Six arms enter a drone's body as 34.9 mm square aluminium tubes with 11 mm corners, and one cap closes the cradle over each. Measure outward from the aircraft's centre and up from the tube's axis. Two M4 bolts at 102 and 139 mm pass down inside 7 mm metal tubes that end 20.9 mm up, under 12 mm washers. The cap also supports the canopy by an M3 screw at 155 mm, 36.8 mm up, and, on four of the six arms, the avionics tray by an M3 screw at 115 mm, 27 mm up. Under full thrust the canopy pushes its support along the arm with an estimated 374 N. The body's wall stands at 163 mm. Make 12,000 a year, for use up to 45 °C.

The hard load is the canopy's sideways push on a tall post: 374 N at 15.8 mm above the cap is 5.9 N m. A bare post, 9 mm across at its foot, has a section modulus of about 71 mm³ there and would see 83 MPa. Two gussets, reaching 26 mm from its axis, therefore run inward from it, splayed 47 degrees either side so that they pass the washer at 139 mm with 4 mm to spare. A 1.2 mm fillet eases the foot, and the insert there is 6 mm long. The tray's post is only 6 mm high and stands bare with a 4 mm insert.

At 12,000 a year I mould it in PA6-GF30. The plate is 3.5 mm thick, and its top is level with the metal tubes to within 0.1 mm, so the bolts clamp metal and the nylon can't creep loose. The bolt holes are 7.2 mm with a lead-in. Two low ribs underneath drop into the space beside the tube's rounded corners.

The model, in FreeCAD:

```python
"""Root cap."""

import math

import FreeCAD as App
import Part
from FreeCAD import Vector

INCH = 25.4
Z = Vector(0, 0, 1)
SIDES = (1, -1)
DRAFT = 1
SLOPE = math.tan(math.radians(DRAFT))
LEAD_IN = 0.5
M3_INSERT = (4, 4)
FACE_R = 166
RIB_ROOT = 2
RIB_TIP = 1.5
ROOT_CAP_Z, ROOT_CAP_HALF = 21, 21
ROOT_BOLTS = (102, 139)
CANOPY_SCREW_R, CANOPY_BOSS_Z, BOSS_D = 155, 36.8, 8.5
CANOPY_INSERT, BOSS_FILLET = (4, 6), 1.2
GUSSET_L, GUSSET_SPLAY, GUSSET_ROOT, GUSSET_TIP = 26, 47, 2.8, 2.2
TRAY_SCREW_R = 115
TRAY_Z = 27
STUB = 1.375 * INCH
STUB_FROM = 85
CRUSH_TUBE = (7, 4.3, 33.5)


def polar(r, angle):
    return Vector(r * math.cos(math.radians(angle)), r * math.sin(math.radians(angle)), 0)


def rectangle(x0, x1, y0, y1):
    return [Vector(x0, y0, 0), Vector(x1, y0, 0), Vector(x1, y1, 0), Vector(x0, y1, 0)]


def inset(points, by):
    """An anticlockwise outline, moved inward."""
    moved = []
    for before, here, after in zip(points[-1:] + points[:-1], points, points[1:] + points[:1]):
        a, b = (Z.cross(q - p).normalize() for p, q in ((before, here), (here, after)))
        moved.append(here + (a + b) * (by / (1 + a.dot(b))))
    return moved


def prism(points, levels):
    """A drafted prism on an outline; levels are (height, inset)."""
    low, high = [[p + Z * z for p in inset(points, by)] for z, by in sorted(levels)]
    sides = [[low[k - 1], low[k], high[k], high[k - 1]] for k in range(len(points))]
    outlines = [low[::-1], *sides, high]
    faces = [Part.Face(Part.makePolygon(corners + corners[:1])) for corners in outlines]
    return Part.makeSolid(Part.makeShell(faces))


def rod(start, way, length, d, d_end=None):
    if d_end:
        return Part.makeCone(d / 2, d_end / 2, length, start, way)
    return Part.makeCylinder(d / 2, length, start, way)


def boss(tip, way, length, d):
    """A drafted post, from its tip toward its root."""
    return rod(tip, way, length, d, d + 2 * length * SLOPE)


def lead_in(mouth, way, d):
    return rod(mouth, way, LEAD_IN, d + 2 * LEAD_IN, d)


def rib(a, b, root_z, tip_z, root=RIB_ROOT, tip=RIB_TIP):
    run = b - a
    body = prism(rectangle(0, run.Length, -root / 2, root / 2), [(root_z, 0), (tip_z, (root - tip) / 2)])
    return body.transformed(App.Placement(a, App.Rotation(Vector(1, 0, 0), run)).toMatrix())


start, end = STUB_FROM + 2, FACE_R - 5
cap = prism(rectangle(start, end, -ROOT_CAP_HALF, ROOT_CAP_HALF), [(STUB / 2, 0), (ROOT_CAP_Z, 0.05)])
ribs = []
for side in SIDES:
    y = side * (STUB / 2 - 0.6)
    ribs.append(rib(Vector(start + 2, y, 0), Vector(end - 2, y, 0), STUB / 2, STUB / 2 - 3))
posts = (CANOPY_SCREW_R, CANOPY_BOSS_Z, CANOPY_INSERT), (TRAY_SCREW_R, TRAY_Z, M3_INSERT)
bosses = [boss(Vector(r, 0, top), -Z, top - ROOT_CAP_Z, BOSS_D) for r, top, _ in posts]
cap = cap.fuse(ribs + bosses).removeSplitter()

# The root of the canopy boss
boss_root = Vector(CANOPY_SCREW_R, 0, ROOT_CAP_Z)
cap = cap.makeFillet(BOSS_FILLET, [
    e for e in cap.Edges
    if isinstance(e.Curve, Part.Circle) and e.CenterOfMass.distanceToPoint(boss_root) < 0.01
])

foot, high = Vector(CANOPY_SCREW_R, 0, 0), CANOPY_BOSS_Z - ROOT_CAP_Z
gussets = []
for side in SIDES:
    way = polar(1, 180 + side * GUSSET_SPLAY)
    toe = foot + way * GUSSET_L
    gusset = rib(foot, toe + way, ROOT_CAP_Z, CANOPY_BOSS_Z, GUSSET_ROOT, GUSSET_TIP)
    # Everything above the slope from the toe to the boss goes
    normal = Z * (GUSSET_L - BOSS_D / 2 - 0.5) + way * high
    above = Part.makeBox(80, 80, 40, Vector(-40, -40, 0))
    above = above.transformed(App.Placement(toe + Z * ROOT_CAP_Z, App.Rotation(Z, normal)).toMatrix())
    gussets.append(gusset.cut(above))
cap = cap.fuse(gussets).removeSplitter()

for r, top, (d, length) in posts:
    cap = cap.cut(rod(Vector(r, 0, top), -Z, length, d))
    cap = cap.cut(rod(Vector(r, 0, top - length), -Z, top - length - ROOT_CAP_Z + 1, d - 0.2, d - 0.6))
for r in ROOT_BOLTS:
    cap = cap.cut(rod(Vector(r, 0, STUB / 2 - 1), Z, ROOT_CAP_Z - STUB / 2 + 2, CRUSH_TUBE[0] + 0.2))
    cap = cap.cut(lead_in(Vector(r, 0, ROOT_CAP_Z), -Z, CRUSH_TUBE[0] + 0.2))

result = cap.removeSplitter()
Part.show(result)
```
